- Carries an 11.6 kg transformer on a cabinet plate or 35 mm top-hat rail; 20,000 a year, air to 40 °C.
- Datum: core's middle, on the plate; y rearward, z up. Sizes in mm.
- Core: steel, 150 × 75, underside at z 12.5, TIG-welded to the foot.
- Plate: M8 screws at x ±60, y ±61.5, driven from above. The coil ends at x ±49.6.
- Rail: middle at y 25.5, seat at z 4.6, lips up to 1.5 thick. Hold the rear lip; locate the front one.
- Sliding catch for the front lip: top at z 9.9, stroke 2.5 forward. Its wings, 2 thick at x ±19.5, ride at z 4.8 (y −63 to −54) and z 2.8 (y −18 to 4.5). Its front lip, 35 wide, also ends at z 4.8. Its keeper, 5 wide, is bent up into the deck and stops it rearward at y 14.2.
- Catch spring: 1.2 wire, held at x ±35.5, y −46.8, z 5.3; 12 N forward.
- Jolts of 3 g: 350 N at each of two points per lip.

Plate and rail must both work without an adaptor, so one sheet does everything. It is 2.5 mm galvanised DX51D, punched and then formed.

Two sloping legs lift the deck to 12.5 mm, which leaves 10 mm under it for catch, spring and rail lips. The flanges have four 11 mm holes, so an M8 screw has 1.5 mm of play all round. The coil ends 10.4 mm short of their centres, which lets a socket in from above.

The rear lip lies at y 43, where the leg slopes down. I open the leg there and let a tongue of the deck run on level. Two hooks bent from it reach 3.2 mm behind the lip, and their 1.9 mm slots take the 1.5 mm lip. Two more lugs seat and locate the front lip.

Four guides step down from the deck and run in under the catch's wings, so the foot takes the jolts and the spring does not. Screw holes and lug notches are pierced after forming, so that they lie true.

CAD program (CadQuery, mm):

```python
"""Foot."""

from math import cos, radians, sin, tan
import cadquery as cq

FOOT_T, FOOT_R, FOOT_H, LEG_ANGLE = 2.5, 2.5, 12.5, 40
FOOT_W, FOOT_D, DECK_W, DECK_Y, FLANGE_D, FLANGE_CORNER = 152, 152, 138, 38, 22.5, 1.5
FIX_D, FIX_X, FIX_Y = 11, 60, 61.5
OPENING_W, OPENING_Y, TONGUE_W, TONGUE_Y, TONGUE_ROOT = 92, -68.5, 86, -65.5, -35
FULCRUM_W, FULCRUM_Y, BAY_Y, EYELET_X = 15, -62.5, -52.5, 22
EDGE_WINDOW_X, EDGE_WINDOW = 27, (-39, -32)
LUG_R, RELIEF, GUIDE_IN, GUIDE_ANGLE = 2, 3, 16.4, 55
FRONT_GUIDE, FRONT_GUIDE_Z = (TONGUE_Y, -59.5), 4.7  # deep enough for the slider's lip to pass
SPRING_LUG_X, SPRING_LUG, SPRING_LUG_Z, SEAT_W = 36.75, (-51, -46), 1, 2.5
RAIL_Y, RAIL_FLOOR, RECESS, GROUND_GAP = 25.5, 4.6, 35.3, 0.2
RAIL_FRONT, RAIL_BACK = RAIL_Y - RECESS / 2, RAIL_Y + RECESS / 2
HOOK_X, HOOK, HOOK_OPENING, HOOK_OPENING_Y = 30, (34, 51), 86, 61
HOOK_SLOT, HOOK_TAPER, HOOK_LAND, HOOK_REACH, HOOK_TIP = 1.9, 0.1, 1.6, 3.2, 0.6
STOP_X, STOP, STOP_Z, STOP_LEAD = 52, (-1, 15), 1.5, 1.2
REAR_GUIDE, REAR_GUIDE_Z = (-18, 2), GROUND_GAP + FOOT_T
SLIDER_T, SLIDER_R, SLIDER_W, SLIDER_TRAVEL, SLIDER_PLAY = 2, 1, 35, 2.5, 0.1
SLIDER_TOP = FOOT_H - FOOT_T - SLIDER_PLAY
FINGER_Y = -45
WING_X = SLIDER_W / 2 + SLIDER_R + SLIDER_T / 2
KEEPER_W, KEEPER_Y, KEEPER_L, KEEPER_ANGLE = 5, RAIL_FRONT + 2, 4.5, 30
WIRE_D = 1.2
WIRE_Z = 5.3
WIRE_BOW = 1.8
WIRE_MID = FINGER_Y - SLIDER_R - SLIDER_T - WIRE_D / 2


def strip(section, points, thickness, radius):
    """The section of a bent strip, from the corners of its middle line."""
    middle = [cq.Vector(*point) for point in points]
    draw = section.moveTo
    # Up one side of the strip, and back down the other
    for path in (middle, middle[::-1]):
        runs = [(b - a).normalized() for a, b in zip(path, path[1:])]
        sides = [cq.Vector(-run.y, run.x) * (thickness / 2) for run in runs]
        start, end = path[0] + sides[0], path[-1] + sides[-1]
        section = draw(start.x, start.y)
        for i, corner in enumerate(path[1:-1]):
            setback = (radius + thickness / 2) * tan(runs[i].getAngle(runs[i + 1]) / 2)
            bend = corner - runs[i] * setback + sides[i]
            bend_end = corner + runs[i + 1] * setback + sides[i + 1]
            section = section.lineTo(bend.x, bend.y).tangentArcPoint((bend_end.x, bend_end.y), relative=False)
        section = section.lineTo(end.x, end.y)
        draw = section.lineTo
    return section.close()


def band(width, y0, y1, z):
    """A block between two y, from z up to the top of the foot."""
    return cq.Workplane(origin=(0, (y0 + y1) / 2, z)).rect(width, abs(y1 - y0)).extrude(FOOT_H - z)


DECK_MID, SLIDER_MID = FOOT_H - FOOT_T / 2, SLIDER_TOP - SLIDER_T / 2
LEG_RUN = (FOOT_H - FOOT_T) / tan(radians(LEG_ANGLE))
HAT = [(DECK_Y, DECK_MID), (DECK_Y + LEG_RUN, FOOT_T / 2), (FOOT_D / 2, FOOT_T / 2)]
LUG_ROOT, WIRE_SEAT = LUG_R + FOOT_T / 2, WIRE_MID + WIRE_BOW
KEEPER_LEAN = radians(KEEPER_ANGLE)
KEEPER_TIP = (KEEPER_Y + KEEPER_L * cos(KEEPER_LEAN), SLIDER_MID + KEEPER_L * sin(KEEPER_LEAN))


def joggle(top, angle):
    """The middle line of a guide that steps down from the deck and runs in under a wing of the slider."""
    setback, drop = LUG_ROOT * tan(radians(angle / 2)), FOOT_H - top
    x = WING_X + SLIDER_T / 2 + setback
    knee = x + drop / tan(radians(angle))
    return [(knee + setback + 1, DECK_MID), (knee, DECK_MID), (x, DECK_MID - drop), (GUIDE_IN, DECK_MID - drop)]


GUIDES = [(joggle(FRONT_GUIDE_Z, GUIDE_ANGLE), FRONT_GUIDE), (joggle(REAR_GUIDE_Z, 90), REAR_GUIDE)]
SEAT_END, HOOK_Z = WIRE_SEAT - WIRE_D / 2, RAIL_FLOOR - HOOK_SLOT


def box_points(x0, x1, y0, y1):
    return [(x0, y0), (x1, y0), (x1, y1), (x0, y1)]


LUGS = [
    (SPRING_LUG_X, 1, SPRING_LUG, SPRING_LUG_Z, box_points(SEAT_END, SEAT_END + SEAT_W + 1, WIRE_Z - SEAT_W / 2, WIRE_Z + SEAT_W / 2)),
    # The rail's front lip lies on this seat, beside a stop
    (STOP_X, 1, STOP, STOP_Z, [(RAIL_FRONT - STOP_LEAD - 1, STOP_Z - 1), (STOP[1] + 1, STOP_Z - 1), (STOP[1] + 1, RAIL_FLOOR),
                               (RAIL_FRONT, RAIL_FLOOR), (RAIL_FRONT, STOP_Z + STOP_LEAD)]),
    # Its rear lip is led up a chamfer into the hook
    (HOOK_X, -1, HOOK, GROUND_GAP, [(HOOK[0] - 1, -1), (RAIL_BACK - HOOK_REACH, -1), (RAIL_BACK - HOOK_REACH, GROUND_GAP + HOOK_TIP),
                                    (RAIL_BACK - HOOK_LAND, HOOK_Z - HOOK_TAPER), (RAIL_BACK, HOOK_Z), (RAIL_BACK, RAIL_FLOOR), (HOOK[0] - 1, RAIL_FLOOR)])]


def deck_windows():
    """The right half: the slider's bay, a window under the core's edge, those that guides and lugs are cut from, and the keeper's."""
    bay_x, bay_y = GUIDES[0][0][0][0], FRONT_GUIDE[1] + RELIEF
    return [[(0, TONGUE_Y), (bay_x, TONGUE_Y), (bay_x, bay_y), (EYELET_X - 2, bay_y), (EYELET_X - 4, BAY_Y),
             (FULCRUM_W / 2, BAY_Y), (FULCRUM_W / 2, FULCRUM_Y), (0, FULCRUM_Y)],
            box_points(FULCRUM_W / 2, EDGE_WINDOW_X, *EDGE_WINDOW),
            box_points(FULCRUM_W / 2, GUIDES[1][0][0][0], REAR_GUIDE[0] - RELIEF, REAR_GUIDE[1] + RELIEF),
            box_points(EYELET_X, SPRING_LUG_X + LUG_ROOT, SPRING_LUG[0] - RELIEF, SPRING_LUG[1] + RELIEF),
            box_points(STOP_X - FOOT_H, STOP_X + LUG_ROOT + 1, STOP[0] - RELIEF, STOP[1] + RELIEF),
            box_points(0, KEEPER_W / 2 + 1, KEEPER_Y - SLIDER_TRAVEL - 1, KEEPER_TIP[0] + SLIDER_T / 2 * sin(KEEPER_LEAN))]


TONGUES = [(OPENING_W, TONGUE_W, TONGUE_ROOT, TONGUE_Y, OPENING_Y),
           (HOOK_OPENING, 2 * (HOOK_X - LUG_ROOT), HOOK[0] - RELIEF, HOOK[1], HOOK_OPENING_Y)]


def formed_foot():
    """The foot as it leaves the forming die, before the screw holes and the lugs' notches are pierced."""
    hat = [(-y, z) for y, z in reversed(HAT)] + HAT
    foot = strip(cq.Workplane("YZ"), hat, FOOT_T, FOOT_R).extrude(FOOT_W / 2, both=True)

    flanges = (
        cq.Workplane()
        .rarray(1, FOOT_D - FLANGE_D, 1, 2)
        .rect(FOOT_W, FLANGE_D)
        .extrude(FOOT_H)
        .edges("|Z")
        .fillet(FLANGE_CORNER)
    )
    blank = cq.Workplane().rect(DECK_W, FOOT_D).extrude(FOOT_H).union(flanges)
    for opening, _, root, _, end in TONGUES:
        blank = blank.cut(band(opening, root, end, 0))
    foot = foot.intersect(blank)

    for _, width, root, end, _ in TONGUES:
        foot = foot.union(band(width, root, end, FOOT_H - FOOT_T))

    for points in deck_windows():
        window = cq.Workplane(origin=(0, 0, FOOT_H)).polyline(points).close().extrude(-FOOT_T)
        foot = foot.cut(window).cut(window.mirror("YZ"))

    lugs = [([(x + side * (LUG_ROOT + 1), DECK_MID), (x, DECK_MID), (x, low)], ends) for x, side, ends, low, _ in LUGS]
    for path, (y0, y1) in GUIDES + lugs:
        lug = strip(cq.Workplane("XZ", origin=(0, y0, 0)), path, FOOT_T, LUG_R).extrude(y0 - y1)
        foot = foot.union(lug).union(lug.mirror("YZ"))
    return foot


screw_holes = cq.Workplane().rarray(2 * FIX_X, 2 * FIX_Y, 2, 2).circle(FIX_D / 2).extrude(FOOT_H)
foot = formed_foot().cut(screw_holes)
for x, *_, notch in LUGS:
    for side in (1, -1):
        foot = foot.cut(
            cq.Workplane("YZ", origin=(side * x, 0, 0)).polyline(notch).close().extrude(FOOT_T, both=True)
        )

result = foot
```
